An upright 12.7 mm rod lies in the vee groove of an aluminium holder 19 mm wide, and this part pulls it in. An M6 stud does the pulling: it runs square to the rod through the holder, to a nut seated 44 mm behind the rod's axis and tightened to 5 N m. The holder has a notch for the part, 11.6 mm high and open at the front and sides, whose floor is 15 mm behind the rod's axis. In service the rod pulls away with up to 300 N. With the nut slack, the rod must still be lockable in the part. 3,200 a year, in bag dust.

The part is a closed eye round the rod with a threaded tail. The stud screws through the tail until it presses on the rod, which locks the two together; the nut then draws both into the vee.

The bore is 12.9 mm, so the rod slides in with 0.2 mm of play. The outside is 19 mm, flush with the holder, and leaves 3.05 mm of wall beside the rod. The nut's preload is about 5 / (0.2 × 0.006) = 4.2 kN, far above the 300 N. Over two walls of 3.05 × 11 mm it makes a mean 62 MPa.

At 11 mm high it fits the notch with 0.6 mm to spare. The tail ends 14 mm from the bore's centre, short of the notch's floor, so the pull always goes into the rod. That leaves over 7 mm of M6 thread. I mill it from 303 stainless, which cuts easily, then tumble and passivate it.

The model, in CadQuery:

```python
"""Tine eye. About its bore; a stud in its tail locks the tine in the bore, and its nut draws both into the holder's vee."""

import cadquery as cq

HOLDER_T = 19
TINE_D = 12.7
EYE_T = 11
EYE_PLAY = 0.2
EYE_TAIL = 14

eye = (
    cq.Workplane("XY")
    .moveTo(0, -HOLDER_T / 2)
    .lineTo(EYE_TAIL, -HOLDER_T / 2)
    .lineTo(EYE_TAIL, HOLDER_T / 2)
    .lineTo(0, HOLDER_T / 2)
    .threePointArc((-HOLDER_T / 2, 0), (0, -HOLDER_T / 2))
    .close()
    .moveTo(0, 0)
    .circle((TINE_D + EYE_PLAY) / 2)
    .extrude(EYE_T / 2, both=True)
    .cut(cq.Workplane("YZ").circle(6 / 2).extrude(EYE_TAIL))
)

result = eye
```
